The battery hatch of a hand-held pipette controller needs a lid that also carries the display window and keys. Users open it with a fingernail to change the battery, a few times in its life.

Take x rearward from the nose axis, z up from the bench. The lid lies on a deck that is level at z = 161 as far as x = 64, then falls through z = 151.2 at x = 91 to z = 122.7 at x = 118. The hatch is 24 mm wide, from x = -12 to 115. Its front end is a half circle about the nose axis, and its rear end is cut square to the slope through the housing's 2 mm wall. The housing along its sides can be shaped to suit. The battery, 18.8 mm in diameter, lies from x = 17 to 70 with its top at z = 163.4. It must be pressed down lightly through a 1 mm foam pad.

On the rear slope, at 47 degrees through x = 104, z = 139.8, sit a 15 × 23 × 0.3 mm window, centred 3 mm uphill, and two 4.4 × 8.4 mm keys, 11.7 mm downhill and 11 mm apart. 20,000 lids a year, wiped with ethanol.

Opening by fingernail rules out screws, so six snap legs hold the lid, three a side. Each is 6 mm wide, about 1 mm thick at its root and 9.6 mm long to the crest of its barb, and gives way by 0.6 mm. The strain is 1.5 × 1.05 × 0.6 / 9.6² = 1.0%, which ABS bears for a few openings. The barbs' backs are ramps: they draw the lid down, and let go when it is prised. For that they go 0.65 mm out over 1 mm of height, 33 degrees from the pull. Over 0.4 mm of height they would stand at 58 degrees, and ABS on ABS, with friction of 0.6 to 0.78, locks at 59 down to 52 degrees. At 33 degrees, a leg that takes 3 N to bend lets go at about 3 × (0.65 + 0.7) / (1 - 0.65 × 0.7) = 7 N.

The housing needs a ledge over each barb, its underside 8.6 mm below the deck, and a notch for the nail under one edge of the lid, 9 mm long and 0.9 mm deep.

The tail lies on a slope and could slide back or lift. Two tabs drop in just ahead of the hatch's end and stop it. A curved spigot locates the front.

Over the battery the lid is 1.5 mm thick with its ceiling at z = 164.1. That leaves 0.7 mm for the 1 mm pad. The hollow reaches 10.4 mm each side of the middle, close to the legs' roots, and back to x = 95, where it ends square, short of the window. Its ceiling lies about 1.5 mm under the top and the coves; that leaves about 2.4 mm at the thickest. With a hollow of 8 mm each side that ended at x = 88, the lid would be solid under its coves, over 3 mm thick, and about 3 mm thick from there to the window. It would show sink marks in both places.

The window lies in a recess on a 2 mm ledge. The keys have 0.2 mm of play all round. The lid is injection moulded, with two slides for the barbs. Its edge ends in a 0.9 mm land, since a feather edge would not fill.

The model, in CadQuery:

```python
"""Top cover."""

import math
import cadquery as cq

DRAFT = 0.6
SLOPE = math.tan(math.radians(DRAFT))
RIB = 1.3
DECK = [(-20, 161, 4.6, 9.3), (0, 161, 4.6, 9.3), (22, 161, 4.6, 9.3), (44, 161, 4.6, 9.4), (64, 161.2, 4.4, 9.8), (74, 160.3, 4.2, 10.4),
        (82, 157.2, 3.7, 11), (91, 151.2, 2.9, 11.8), (98.5, 145, 2.1, 12.5), (106, 137.7, 1.7, 13), (112.5, 130.2, 1.6, 13),
        (118, 122.7, 1.6, 13), (122, 116.5, 1.6, 13)]
COVER_HALF, COVER_END, COVER_WALL = 14.3, 117.6, 1.5
COVER_EDGE = 0.9  # a land in place of a feather edge
HOLLOW_HALF, HOLLOW_END = 10.4, 95  # the hollow under the top: out to the legs' roots, and back to just short of the window
HATCH_HALF = 12
LEGS, LEG_L = (10, 44, 76.5), 8.6  # snap legs: x, depth of the catch
LEG_W, LEG_T, BARB, BARB_RAMP = 6, 0.9, 0.6, 1
TAB_X, TAB_Z, TAB_W, SPIGOT_H = 113.3, 124.2, 2, 1.8  # the cover's tabs and spigot, at both ends of the hatch
PANEL = cq.Location((104, 0, 139.8), (0, 1, 0), 47)
WINDOW_X = -3
WINDOW_L = 15
WINDOW_W = 23
WINDOW_R = 1.5
WINDOW_Z = 1.2
KEY_X = 11.7
KEY_PITCH = 11
KEY_SIZE = (4.4, 8.4)
WINDOW_LEDGE, KEY_PLAY = 2, 0.2


def look_up(table, x):
    """The row at x in a table, between its neighbours."""
    a, b = next((pair for pair in zip(table, table[1:]) if x <= pair[1][0]), table[-2:])
    return [p + (q - p) * (x - a[0]) / (b[0] - a[0]) for p, q in zip(a[1:], b[1:])]


def sunk(table, depth):
    """The spline through a table's x, z, moved down square to itself."""
    line = cq.Edge.makeSpline([cq.Vector(row[0], 0, row[1]) for row in table])
    return cq.Edge.makeSpline([line.positionAt(k / 30) - line.tangentAt(k / 30).cross(cq.Vector(0, 1, 0)) * depth for k in range(31)])


def above(table, depth=0, lean=(0, 0)):
    """All that lies above that spline. With a lean it rises or, if negative, falls toward +y, as draft."""
    line, way = sunk(table, depth), cq.Vector(lean[0], 1, lean[1])
    a, b = line.startPoint(), line.endPoint()
    corners = [b, cq.Vector(160, 0, b.z), cq.Vector(160, 0, 190), cq.Vector(a.x, 0, 190), a]
    edges = [line, *[cq.Edge.makeLine(p, q) for p, q in zip(corners, corners[1:])]]
    face = cq.Face.makeFromWires(cq.Wire.assembleEdges(edges))
    return cq.Solid.extrudeLinear(face.translate(cq.Vector(0, HATCH_HALF + 1, 0) - way * 45), way * 65)


def on_deck(x):
    """A place on the deck: x along it, z square to it."""
    line = sunk(DECK, 0)
    t = min((k / 400 for k in range(401)), key=lambda t: abs(line.positionAt(t).x - x))
    along = line.tangentAt(t)
    return cq.Plane(line.positionAt(t), along, along.cross(cq.Vector(0, 1, 0)))


def cover_side(x, wall=0):
    """One side of the cover's section, as (y, z) from its foot to its flat top. With a wall it lies about that far inside the top and the cove."""
    _, high, top = look_up(DECK, x)
    side = [(COVER_HALF, -1.5), (COVER_HALF, COVER_EDGE), (0.35 * COVER_HALF + 0.65 * top, 0.55 + 0.3 * high), (top, high)]
    inward = [(1, 0), (1, 0.73), (0.55, 0.75), (0.56, 1)]  # each point's way in and down, per mm of wall
    return [(y - u * wall, z - v * wall) for (y, z), (u, v) in zip(side, inward)]


def cover_section(x, wall=0):
    """Flat on top, with a cove down each side."""
    side = cover_side(x, wall)
    p = [cq.Vector(0, y, z) for y, z in side] + [cq.Vector(0, -y, z) for y, z in side[::-1]]
    edges = [cq.Edge.makeLine(p[0], p[1]), cq.Edge.makeBezier(p[1:4]), cq.Edge.makeLine(p[3], p[4]),
             cq.Edge.makeBezier(p[4:7]), cq.Edge.makeLine(p[6], p[7]), cq.Edge.makeLine(p[7], p[0])]
    place = cq.Location(on_deck(x)) if x else cq.Location(cq.Vector(0, 0, DECK[0][1]))
    return cq.Wire.assembleEdges(edges).moved(place)


def cover_form(wall=0):
    """The cover's outside, or with a wall the room inside it. Both run on past the deck."""
    sections = [cover_section(x, wall) for x in (*range(0, 70, 11), *(row[0] for row in DECK[5:-1]))]
    side = cover_side(0, wall)
    nose = (
        cq.Workplane("YZ", origin=(0, 0, DECK[0][1]))
        .moveTo(0, side[0][1])
        .lineTo(*side[0])
        .lineTo(*side[1])
        .bezier(side[2:], includeCurrent=True)
        .lineTo(0, side[3][1])
        .close()
        .revolve(180, (0, 0, 0), (0, 1, 0))
    )
    return cq.Workplane(obj=cq.Solid.makeLoft(sections)).union(nose)


def panel_cuts():
    """Window and key holes of the cover."""
    outline = cq.Sketch().rect(WINDOW_L + 0.2, WINDOW_W + 0.2).vertices().fillet(WINDOW_R + 0.1)
    bevel = (
        cq.Workplane("XY", origin=(WINDOW_X, 0, WINDOW_Z))
        .placeSketch(outline)
        .extrude(1, taper=-48)  # bevelled, so that its uphill wall leaves the mould
    )
    window = (
        cq.Workplane("XY", origin=(WINDOW_X, 0, -3))
        .box(WINDOW_L - 2 * WINDOW_LEDGE, WINDOW_W - 2 * WINDOW_LEDGE, 8, centered=(True, True, False))
        .edges("|Z")
        .fillet(1)
    )
    keys = (
        cq.Workplane("XY", origin=(KEY_X, 0, -3))
        .rarray(1, KEY_PITCH, 1, 2)
        .box(KEY_SIZE[0] + 2 * KEY_PLAY, KEY_SIZE[1] + 2 * KEY_PLAY, 8, centered=(True, True, False))
        .edges("|Z")
        .fillet(1.4)
    )
    return cq.Workplane(obj=bevel.union(window).union(keys).val().moved(PANEL))


def under_deck():
    """What lies under the housing's deck, on both sides. Beyond the legs it rises a little, as draft for the slides that form their barbs."""
    over = above(DECK, 0, (-SLOPE / 2, -SLOPE)).intersect(above(DECK, -0.06, (SLOPE, SLOPE)))
    half = cq.Workplane("XY", origin=(-19.5, 0, 100)).box(170, 30, 80, centered=False).cut(cq.Workplane(obj=over))
    return half.union(half.mirror("XZ"))


def snap_leg(x):
    """It hangs plumb. The barb's back is a ramp: it draws the cover down, and is shallow enough to let go when the cover is prised off."""
    y, crest, at = HATCH_HALF - 0.05, -LEG_L - BARB_RAMP, on_deck(x)
    along = at.xDir
    profile = (
        cq.Workplane("YZ", origin=(at.origin - along * (LEG_W / 2)).toTuple())
        .polyline([(y, 0.6), (y - LEG_T - 0.6, 0.6), (y - LEG_T - 0.6, 0), (y - LEG_T - 0.15, -0.6), (y - LEG_T, crest - 1.2), (y - 0.1, crest - 1.2),
                   (HATCH_HALF + BARB, crest), (y, -LEG_L)])
        .close()
    )
    return cq.Workplane(obj=cq.Solid.extrudeLinear(cq.Face.makeFromWires(profile.val()), along * LEG_W))


def cover_tab():
    """It drops in ahead of the hatch's end, and so keeps the cover's sloping tail from lifting or sliding back."""
    front, top = TAB_X - TAB_W, on_deck(TAB_X).origin.z + 0.8
    return (
        cq.Workplane("XZ", origin=(0, HATCH_HALF - 0.1, 0))
        .polyline([(front + 0.1, TAB_Z), (TAB_X - 0.4, TAB_Z), (TAB_X, TAB_Z + 0.9), (TAB_X, top), (front, top + 1.3 * TAB_W)])
        .close()
        .extrude(RIB)
    )


r, deck = HATCH_HALF - 0.1, DECK[0][1]
hollow = (
    cq.Workplane("XY", origin=(0, 0, 110))
    .moveTo(HOLLOW_END, -HOLLOW_HALF)
    .lineTo(HOLLOW_END, HOLLOW_HALF)
    .lineTo(0, HOLLOW_HALF)
    .threePointArc((-HOLLOW_HALF, 0), (0, -HOLLOW_HALF))
    .close()
    .extrude(60)
    .intersect(cover_form(COVER_WALL))
)

spigot = (
    cq.Workplane("XZ")
    .polyline([(r - RIB, deck + 0.5), (r, deck + 0.5), (r, deck - 1), (r - 0.3, deck - SPIGOT_H), (r - RIB, deck - SPIGOT_H)])
    .close()
    .revolve(360, (0, 0, 0), (0, 1, 0))
    .intersect(cq.Workplane("XY", origin=(-11, 0, deck)).box(20, 40, 10))
)

outline = (
    cq.Workplane("XY", origin=(COVER_END - 70, 0, 110))
    .box(140, 2 * COVER_HALF + 1, 60, centered=(True, True, False))
    .edges("|Z")
    .fillet(5)
)
cover = (
    cover_form()
    .intersect(outline)
    .cut(under_deck())
    .cut(hollow)
    .cut(panel_cuts())
)
for part in [*(snap_leg(x) for x in LEGS), cover_tab()]:
    cover = cover.union(part).union(part.mirror("XZ"))

result = cover.union(spigot)
```
